One person changes our oil mist collector's filters through a lift-off door. Design the door panel.

The opening is 432 mm wide and runs from 160 to 718 mm above the cabinet's foot. Its flat seat is 23 mm wide at the sides and wider above and below.

The seal is a push-on edge trim with a sponge bulb, 9 mm wide. It grips 12 mm of straight edge and adds 10 mm beyond it, of which the latches squeeze 3. Along the top, a separate strip on the panel's edge hangs the door and carries its own seal.

Two lift-and-turn latches stand 441 mm up, 194 either side of the centreline. Their threaded barrels are 16 mm with two flats 14 apart.

Suction presses the door on with about 460 N, and someone may tug it with 200 N. Oil runs down inside; a separate drip lip, welded to the panel's inner face 189 mm up, leads it back over the sill. Make 300 a year.

A tray gives the panel stiff edges and the trim something to grip. It is 1.2 mm galvanised DX51D, laser cut and bent, with welded corners so that oil cannot seep out, then powder coated. At 0.3 m² × 1.2 mm × 7.85 = 2.8 kg, it lifts off easily.

The skirt is 16 mm deep. The bend takes 2.4 mm of that, and the 13.6 mm left hold the trim's 12 mm grip. Shut, the skirt's edge stands 10 − 3 = 7 mm off the seat.

The door is 450 mm wide, which puts the bulb's inner side about 4 mm outside the opening. At 590 mm high it laps the opening by 14 mm below and 18 mm above, where the hanging strip's seal needs room.

The latch holes copy the barrels with 0.3 mm of play: 16.3 mm round with flats 14.3 apart. The flats keep the barrel from spinning when the handle is turned.

The model, in build123d:

```python
"""Door, lying on its outer face: x runs up the cabinet and z toward it; the origin is on the centreline, 441 above the cabinet's foot."""

from math import cos, radians
from build123d import *

T = 1.2
NEAR, FAR = SIDES = (-1, 1)
DOOR_H = 590
DOOR_W = 450
DOOR_SKIRT = 16
LATCH_X = 194
BARREL_D = 16
BARREL_FLATS = 14
ON = (Align.CENTER, Align.CENTER, Align.MIN)
FROM_X = (Align.MIN, Align.CENTER)
CUT = Mode.SUBTRACT


def flange(edge, toward, length, height, t, angle=90, leg=None):
    """A flange that starts at the middle of a sheet's edge; a negative angle folds it down."""
    axis = Axis((0, 0, 2 * t), (0, -1, 0)) if angle > 0 else Axis((0, 0, -t), (0, 1, 0))
    with BuildPart() as p:
        with BuildSketch(Plane.YZ):
            Rectangle(length, t, align=(Align.CENTER, Align.MIN))
        revolve(axis=axis, revolution_arc=abs(angle))
        add(Box(height - 2 * t, leg or length, t, align=(*FROM_X, Align.MIN), mode=Mode.PRIVATE).rotate(axis, abs(angle)))
    return Pos(*edge) * Rot(Z=toward) * p.part


def tray(a, b, height, t, slope=0):
    """A pan of outside sizes a x b."""
    # welds shut the corners; their beads are left off
    x, y = a - 4 * t, (b - 4 * t) / cos(radians(slope))
    with BuildPart() as p:
        Box(x, y, t, align=ON)
        for s in SIDES:
            add(flange((s * x / 2, 0), 90 - 90 * s, y, height, t, leg=y if slope else y + 2 * t - 0.4))
            add(flange((0, s * y / 2), 90 * s, x, height, t, 90 - s * slope, leg=x + 2 * t - 0.4))
    return p.part


def double_d(d, flats):
    with BuildSketch() as s:
        Circle(d / 2)
        Rectangle(flats, d, mode=Mode.INTERSECT)
    return s.sketch


with BuildPart() as p:
    add(tray(DOOR_H, DOOR_W, DOOR_SKIRT, T))
    hole = double_d(BARREL_D + 0.3, BARREL_FLATS + 0.3)
    with BuildSketch(), GridLocations(0, 2 * LATCH_X, 1, 2):
        add(hole)
    extrude(amount=T, mode=CUT)

result = p.part
```
